Two joints of a waterproof servo housing each need a seal that survives mud, short dunking and being reopened for repair, so 100,000 are needed a year. The groove is 0.65 mm wide and 0.6 mm deep, and its midline runs 1.6 mm outside the 35.6 × 15.4 mm rectangle through four 2 mm screws, with rounded corners. At each screw it opens into a round seat 3.6 mm across and equally deep, so it has no inner wall there. The faces close flat on each other, and the flat mating rim begins 0.34 to 0.4 mm inside the midline.

The groove is deep for its width, and that rules out round cord. A 0.65 mm cord would be squeezed by only 0.05 mm. A 0.85 mm cord has 0.57 mm² of section for a groove of 0.39 mm².

An upright oval, 0.44 mm wide and 0.85 mm high, solves both. It is squeezed by 0.25 mm, or 29%, and fills 85% of the groove, so the faces still close.

At the corners nothing would stop the thin ring from slipping inward. Each corner therefore carries a flat eye, 3.4 mm across with a 2.2 mm hole, that lies in the round seat and is held by the screw. At 0.5 mm thick it stays below the joint face and takes no clamping force.

Silicone stays springy through repeated openings. The ring is moulded to shape in liquid silicone, with the mould parting at half height so that flash stays off both sealing crowns.

The part in build123d (millimetres):

```python
"""Case seal. An upright oval section with a flat eye for each screw, as moulded; the origin is at half its height."""

from build123d import *

SCREW_X, SCREW_Y = 17.8, 7.7
SCREW_CLEAR_D = 2.2
SEAL_LINE = 1.6  # middle of the case seals and of their grooves
SEAL_W = 0.44
SEAL_H = 0.85
EYE_D = 3.4
EYE_T = 0.5
SCREWS = [(x, y) for x in (-SCREW_X, SCREW_X) for y in (-SCREW_Y, SCREW_Y)]


def border(distance, mode=Mode.ADD):
    """The outline that keeps a distance from the rectangle through the four case screws."""
    return RectangleRounded(2 * (SCREW_X + distance), 2 * (SCREW_Y + distance), distance, mode=mode)


with BuildSketch() as outline:
    border(SEAL_LINE)
with BuildPart() as seal:
    with BuildSketch(Plane.YZ):
        with Locations((SCREW_Y + SEAL_LINE, 0)):
            SlotOverall(SEAL_H, SEAL_W, rotation=90)
    sweep(path=outline.wire())
    with Locations(*SCREWS):
        Cylinder(EYE_D / 2, EYE_T)
        Hole(SCREW_CLEAR_D / 2)

result = seal.part
```
